A thin loom flies free from a robot's turret to its elbow. It needs an anchor there, and a shield on its outer side and on the side toward the turning forearm.

Datum: thread A, M5, in the elbow's flat side face; distances in mm, "in" meaning through the face toward the arm's middle.

- Thread B, M5: 18 behind A and 22 above it.
- Loom: 8 thick, upright, 12 behind A and 6 in from the face. Its clamp takes an M5 screw 1 ahead of A and 48 below it.
- A is in the flat end of a round barrel of the elbow, 144 across and centred 27 ahead of A and 39 above it; its underside is 33 below A. Above its clamp the loom bends back round the barrel.
- A motor's lower edge is 63 above A.
- Loads: the loom's tug and an occasional knock. Splashes.
- Yearly need: 300.

Two sides to shield and one face to screw to: that is a single angle, laser cut from 3.42 mm mild steel, bent once and painted. The thickness is for knocks; the loom itself pulls very little.

The flat side lies on the elbow's face. A narrow tongue rises to the two M5 screws and stays well under the motor. Below, the plate widens and runs 67 mm behind A, so it covers the loom from outside, and the clamp's hole sits there too.

The bend is 17 mm ahead of A. From it a leg turns in under the barrel, 3 mm clear of it, and reaches 62 mm from the corner. It stands between the loom and the forearm, and tapers from 37 mm to 4 mm at its tip. Most outer corners are rounded for hands and leads.

CAD program (build123d, mm):

```python
"""Cable guard. x runs ahead, y up and z in toward the arm's middle, from the outer faces of leg and foot; thread A is at x = -17, y = -84, and the elbow's face at z = 3.42."""

from math import acos, radians, sin, tan
from typing import NamedTuple
from build123d import *

PX, NX, PY, NY, PZ, NZ = (Vector(v) for v in ((1, 0, 0), (-1, 0, 0), (0, 1, 0), (0, -1, 0), (0, 0, 1), (0, 0, -1)))
STOCK = 3  # machining allowance on castings
LEAD_IN, RAMP = 0.5, 2


class Seat(NamedTuple):
    """A round machined face or recess: middle of its mouth, diameter, depth, and the hole that was there before."""

    at: tuple
    out: Vector
    d: float
    depth: float = 0
    cored: float = 0
    fit: bool = False  # H7, with a lead-in
    over: float = 0  # metal above the mouth


class Ramp(NamedTuple):
    """A lead-in of 30 degrees at the mouth of a bore that an O-ring enters."""

    at: tuple
    out: Vector
    d: float


class Groove(NamedTuple):
    """A round groove in a face: middle of its mouth, mean diameter, width and depth."""

    at: tuple
    out: Vector
    d: float
    width: float
    depth: float


class Pocket(NamedTuple):
    """A flat machined floor: its level along out, its outline on the other two axes, and the metal above it."""

    level: float
    out: Vector
    outline: list
    over: float = STOCK
    rim: float = 0  # metal lies only so far inside the outline; 0: all over


def spots(out, level, points):
    """Points (u, v) on the other two axes, at a level along the axis of out."""
    return [(level, u, v) if out.X else (u, level, v) if out.Y else (u, v, level) for u, v in points]


def oblong(u0, u1, v0, v1, r=0):
    """Outlines are corners (u, v), or (u, v, radius) where they are rounded."""
    return [(u0, v0, r), (u1, v0, r), (u1, v1, r), (u0, v1, r)]


GUARD_SCREWS = [(222, -84), (240, -62)]


class Sheet(NamedTuple):
    """A flat piece on z = 0. Holes are (diameter, places)."""

    t: float
    outline: list
    holes: tuple = ()
    windows: tuple = ()
    cuts: tuple = ()


class Angle(NamedTuple):
    """Bent once along y: the foot lies on z = 0 toward -x, the leg stands up. Their outlines are (distance from the corner, y)."""

    t: float
    span: tuple
    foot: Sheet
    leg: Sheet


BRACKET_T = 3.42
BEND_R = 3.5
GUARD_Y = 205
GUARD_CLIP = (16, -132)
CABLE_GUARD = Angle(BRACKET_T, (-157, -120), Sheet(BRACKET_T, [(84, -157, 16), (84, -112, 16), (46, -100, 8), (46, -52, 6), (26, -52, 4), (10, -80, 4), (10, -120)], ((5.5, [(y - GUARD_Y, z) for y, z in GUARD_SCREWS] + [GUARD_CLIP]),)),
                    Sheet(BRACKET_T, [(24, -157, 4), (62, -124, 2), (62, -120)]))


def corners(outline):
    """For each corner: where its rounding starts, its middle, where it ends, and its radius (+ if it turns left)."""
    found = []
    for before, here, after in zip(outline[-1:] + outline[:-1], outline, outline[1:] + outline[:1]):
        p, r = Vector(here[:2]), here[2] if len(here) > 2 else 0
        a, b = (Vector(before[:2]) - p).normalized(), (Vector(after[:2]) - p).normalized()
        half = acos(max(-1, min(1, a.dot(b)))) / 2
        found.append((p + a * (r / tan(half)), p + (a + b).normalized() * (r / sin(half) - r), p + b * (r / tan(half)), r if b.cross(a).Z > 0 else -r) if r else (p, p, p, 0))
    return found


def face(outline, out=PZ, level=0):
    """The outline as a face square to out, at a level on that axis."""
    marks = [spots(out, level, [(p.X, p.Y) for p in corner[:3]]) for corner in corners(outline)]
    edges = []
    for (start, middle, end), following in zip(marks, marks[1:] + marks[:1]):
        if start != end:
            edges.append(Edge.make_three_point_arc(start, middle, end))
        if (Vector(end) - Vector(following[0])).length > 1e-6:
            edges.append(Edge.make_line(end, following[0]))
    return Face(Wire(edges))


def prism(outline, out, start, end, draft=0):
    """The outline extruded from one level to another, narrowing by its draft."""
    way = Vector(*(abs(c) for c in out)) * (1 if end > start else -1)
    sketch = face(outline, out, start)
    if sketch.normal_at().dot(way) < 0:
        sketch = face(outline[::-1], out, start)
    with BuildPart() as solid:
        extrude(sketch, abs(end - start), taper=draft)
    return solid.part


def turned(profile, at=(0, 0, 0), along=PZ):
    """A profile of (radius, station) revolved about an axis."""
    with BuildPart() as solid:
        revolve(face(profile, PY), Axis.Z)
    return Plane(at, z_dir=along) * solid.part


def tube(bore, d, start, end):
    return [(bore / 2, start), (d / 2, start), (d / 2, end), (bore / 2, end)]


def hole_profile(holes):
    """Counterbore or countersink, hole, tap drill and drill point."""
    wide, low = holes.bore
    mouth = [(wide / 2, 4), (wide / 2, -low)] if wide else [(max(holes.sink, holes.d) / 2, 0)]
    if not holes.d:
        return [(0, 4), *mouth, (0, -low)]
    if wide or holes.sink:
        mouth.append((holes.d / 2, -low or (holes.d - holes.sink) / 2))
    core = (holes.d - holes.pitch) / 2
    thread = [(holes.d / 2, -holes.depth), (core, -holes.depth)] if holes.pitch else []
    return [(0, mouth[0][1]), *mouth, *thread, (core, -holes.drilled), (0, -holes.drilled - core / tan(radians(holes.point / 2)))]


def machine(cuts):
    """Takes faces, seats and holes out of the part that is being built."""
    drills = []
    for cut in cuts:
        if isinstance(cut, Pocket):
            add(prism(cut.outline, cut.out, cut.level, cut.level + sum(cut.out) * (cut.over + 1)), mode=Mode.SUBTRACT)
        elif isinstance(cut, Seat):
            r, top = cut.d / 2, cut.over + 1
            mouth = [(r, -LEAD_IN), (r + LEAD_IN, 0), (r + LEAD_IN, top)] if cut.fit else [(r, top)]
            add(turned([(0, -cut.depth), (r, -cut.depth), *mouth, (0, top)], cut.at, cut.out), mode=Mode.SUBTRACT)
        elif isinstance(cut, Ramp):
            add(turned([(0, -RAMP), (cut.d / 2, -RAMP), (cut.d / 2 + RAMP * tan(radians(30)), 0), (0, 0)], cut.at, cut.out), mode=Mode.SUBTRACT)
        elif isinstance(cut, Groove):
            add(turned(tube(cut.d - cut.width, cut.d + cut.width, -cut.depth, 0), cut.at, cut.out), mode=Mode.SUBTRACT)
        else:
            drill = turned(hole_profile(cut))
            drills += [Plane(at, z_dir=cut.out) * drill for at in cut.at]
    if drills:
        add(drills, mode=Mode.SUBTRACT)


def make_sheet(sheet):
    with BuildPart() as plate:
        add(prism(sheet.outline, PZ, 0, sheet.t))
        for window in sheet.windows:
            add(prism(window, PZ, 0, sheet.t), mode=Mode.SUBTRACT)
        for d, places in sheet.holes:
            with Locations(*places):
                Hole(d / 2)
        machine(sheet.cuts)
    return plate.part


angle = CABLE_GUARD

reach, (first, last) = angle.t + BEND_R, angle.span
foot, leg = (make_sheet(side._replace(outline=[(reach, first), *side.outline, (reach, last)])) for side in (angle.foot, angle.leg))
with BuildPart() as bracket:
    revolve(face(oblong(first, last, 0, angle.t), PX, -reach), Axis((-reach, 0, reach), NY), 90)
    add(Plane((0, 0, angle.t), NX, NZ) * foot)
    add(Plane((0, 0, 0), PZ, NX) * leg)

result = bracket.part
```
